- Gives 40 mm balls a smooth outer track where they turn from an upright pipe into a tilting barrel. The corrugated hose round the bend has folds that would catch them.
- Datum: the pipe's axis (x 0, forward positive) and the pipe's shoulder (z 0).
- Pipe: 59 mm outside below the shoulder, with an M3 thread at its back at z -12. Above it a spigot, 47 mm outside and 43 mm bore, ends at z 18; the hose's cuff is tied over it.
- Barrel: its axis crosses the pipe's at z 75 when 12° up. The collar that holds it has a 43 mm bore and starts 54 mm along that axis; the barrel itself starts at 71 mm.
- Tilt: from 18° down to 27° up, about an axis at x 20.7, z 83.5.
- Balls press outward with a few newtons.
- Many tilt changes over its life. 3,000 a year.

The track has to change its curve with every tilt, so it is a spring: a strip of 301 stainless, 10 mm wide and 0.3 mm thick, laser-cut, folded at the foot and rolled to about 88 mm radius.

Only the foot is fixed, by one M3 screw on the pipe's back. From there the strip steps over the shoulder and lies against the spigot, where the hose's cuff also holds it. Balls leave the 43 mm bore with the strip standing farther out, so there is no edge in their way.

The upper end reaches 66 mm along the barrel's axis, inside the collar, and slides there as the head tilts. Going from 12° up to 18° down adds 30° of bend over about 120 mm: 190,000 × 0.15 × 0.52 / 120 = 124 MPa, low for hard spring strip.

The part in build123d (millimetres):

```python
"""Ball guide. The pipe's shoulder, z 0 in the brief, is at z 104 here; x is the same."""

import math
from build123d import *

BORE_R = 21.5  # ball passages
CLAMP_Z = 701
CLAMP_H = 108
PAN_Z = CLAMP_Z + CLAMP_H
SWIVEL_D = 59
SWIVEL_BODY = (67, 104)
SPIGOT_D = 47
SWIVEL_TOP = 122
HEAD_Z = 988
ELEVATION = 12
GUIDE_T, GUIDE_W, GUIDE_R, GUIDE_TIP, GUIDE_SCREW_Z = 0.3, 10, 88, 66, 92
PAN = Location((0, 0, PAN_Z))
HEAD = Location((0, 0, HEAD_Z), (0, -ELEVATION, 0))
LOW = (Align.CENTER, Align.CENTER, Align.MIN)
CUT = Mode.SUBTRACT


def side(y):
    """x and z as seen from the near side; lengths run toward -y."""
    return Plane.XZ.offset(-y)


def across(x):
    """y and z; lengths run toward +x."""
    return Plane.YZ.offset(x)


def outline(*corners):
    """A sketch through corners (x, y) or (x, y, radius)."""
    with BuildSketch() as sketch:
        Polygon(*[c[:2] for c in corners], align=None)
        for x, y, radius in (c for c in corners if len(c) > 2):
            fillet(sketch.vertices().sort_by_distance((x, y, 0))[0], radius)
    return sketch.sketch


def bent(line, thickness, radius):
    """The section of a bent strip along its middle line, with this inside radius."""
    points, left, right = [Vector(p) for p in line], [], []
    ways = [(b - a).normalized() for a, b in zip(points, points[1:])]
    for p, before, after in zip(points, [ways[0], *ways], [*ways, ways[-1]]):
        turn, mean = before.cross(after).Z, (before + after).normalized()
        out = Vector(-mean.Y, mean.X) * (thickness / 2 / mean.dot(after))
        radii = [(), ()] if abs(turn) < 1e-9 else [(radius,), (radius + thickness,)][:: 1 if turn > 0 else -1]
        left.append(((p + out).X, (p + out).Y, *radii[0]))
        right.append(((p - out).X, (p - out).Y, *radii[1]))
    return outline(*right, *left[::-1])


def prism(plane, sketch, length, draft=0, mode=Mode.ADD):
    """Extrudes the sketch from the plane; draft narrows it as it goes."""
    for face in sketch.faces():
        face = plane * face
        extrude(face if length > 0 else -face, abs(length), taper=draft, mode=mode)


def pegs(plane, spots, d, length, draft=0, mode=Mode.ADD):
    """Round bosses of diameter d at the plane; draft narrows them as they go."""
    tip = d / 2 - abs(length) * math.tan(math.radians(draft))
    with Locations(*[Location(plane) * Location(spot, (0 if length > 0 else 180, 0, 0)) for spot in spots]):
        if draft:
            Cone(d / 2, tip, abs(length), align=LOW, mode=mode)
        else:
            Cylinder(d / 2, abs(length), align=LOW, mode=mode)


def holes(plane, spots, d, length, draft=0):
    pegs(plane, spots, d, length, draft, CUT)


GUIDE_FOOT = -(SPIGOT_D + GUIDE_T) / 2
GUIDE_END = tuple((PAN.inverse() * HEAD * Pos(GUIDE_TIP, 0, math.sqrt(BORE_R**2 - GUIDE_W**2 / 4) - GUIDE_T / 2)).position)[::2]
GUIDE_CORNER = (GUIDE_FOOT, GUIDE_END[1] - (GUIDE_END[0] - GUIDE_FOOT) * math.tan(math.radians(ELEVATION)))

tail, step = -(SWIVEL_D + GUIDE_T) / 2, SWIVEL_BODY[1] + 0.5 + GUIDE_T / 2
with BuildPart() as guide:  # a smooth outer track for the balls, over the hose's folds and into the collar, where its tip slides
    prism(side(GUIDE_W / 2), bent([(tail, GUIDE_SCREW_Z - 5), (tail, step), (GUIDE_FOOT, step), (GUIDE_FOOT, SWIVEL_TOP)], GUIDE_T, 4 * GUIDE_T), GUIDE_W)
    prism(side(GUIDE_W / 2), bent([(GUIDE_FOOT, SWIVEL_TOP), GUIDE_CORNER, GUIDE_END], GUIDE_T, GUIDE_R), GUIDE_W)
    holes(across(tail - 1), [(0, GUIDE_SCREW_Z)], 3.2, 2)

result = guide.part
```
